The moving end of a cable chain has to be carried by a machine's travelling head plate. Measured from the plate's rear face, its upright centre line and the level of the chain's underside, the chain's end link is fixed from above by two M4 screws, 102.5 and 115.5 mm behind the plate and 6 mm left of centre; the plate has M4 threads 18 and 34 mm left of centre, 18 mm below that level, and a motor fills the space from 4.5 mm right of centre onward. Chain and leads weigh on it with about 10 N while the head accelerates at 5 m/s², and one is needed for each of 300 machines a year.

The load is light but hangs more than 100 mm behind the plate, so a folded angle is enough: 2 mm DC01, laser-cut, with one bend and zinc plating.

The long leg lies level and reaches 126.5 mm back, 11 mm past the farther chain screw. The short leg drops 28 mm down the plate's rear and takes two M4 screws.

The width of 44 mm runs from 42 mm left to 2 mm right of centre. That takes in both screw pairs and stays 2.5 mm from the motor. With 10 N at 109 mm, the bend sees 10 x 109 x 6 / (44 x 2²) = 37 MPa, and the leg sags about 1 mm at the chain, 0.3 mm of it because the short leg gives above its screws, which a chain does not mind.

The chain's screws come from above, and nobody can hold a nut underneath once the head is built. The two holes there are therefore 5.4 mm, for M4 clinch nuts.

CAD program (OpenSCAD, mm):

```openscad
// Chain hanger. x = 0 is the plate's centre line, y = 0 the chain's underside,
// z = 0 the plate's rear face; y points up, z to the front, and left is as seen
// from the front.

$fn = 96;
eps = 0.01;

CLEAR_M4 = 4.5;
CLINCH_HOLE_M4 = 5.4;
UP = [0, 0, 0];
DOWN = [180, 0, 0];
BACK = [-90, 0, 0];

function pair(half, middle = 0) = [middle - half, middle + half];

RAIL_SEAT = 1;
BLOCK_H = 28;
GUIDE_H = BLOCK_H - RAIL_SEAT;
WEB_Y = 507;
CHAIN_Y = 567;
CHAIN_Z = WEB_Y - CHAIN_Y;
CHAIN_MOVING_X = -6;
CHAIN_HOLES = pair(6.5, CHAIN_Z);
RIB_H = 22;
HANGER_T = 2;
HANGER_X = [-42, 2];
HANGER_LEG = 28;
HANGER_HOLES = [for (x = [-34, -18]) [x, -18]];
HANGER_CHAIN = [for (z = CHAIN_HOLES) z - GUIDE_H - RIB_H];

function arc(centre, r, from, to, steps = $fn / 4) =
    [for (i = [0:steps])
        let (a = from + (to - from) * i / steps)
        centre + r * [cos(a), sin(a)]];

// A hole down from z = 0.
module hole(d, depth) {
    translate([0, 0, -depth - eps])
        cylinder(d = d, h = depth + 2 * eps);
}

// Sheet with one square bend, its outer corner at the origin; r: the inner radius.
module folded(drop, leg, t, r) {
    centre = [-r - t, -r - t];
    polygon(concat(
        [[0, -drop]],
        arc(centre, r + t, 0, 90),
        [[-leg, 0], [-leg, -t]],
        arc(centre, r, 90, 0),
        [[-t, -drop]]
    ));
}

difference() {
    translate([HANGER_X[0], 0, 0])
        rotate([90, 0, 90])
            linear_extrude(HANGER_X[1] - HANGER_X[0])
                folded(11 - min(HANGER_CHAIN), HANGER_LEG, HANGER_T, HANGER_T);

    for (p = HANGER_HOLES)
        translate([p[0], p[1], -HANGER_T])
            rotate(DOWN)
                hole(CLEAR_M4, HANGER_T);

    for (z = HANGER_CHAIN)
        translate([CHAIN_MOVING_X, 0, z])
            rotate(BACK)
                hole(CLINCH_HOLE_M4, HANGER_T);
}
```
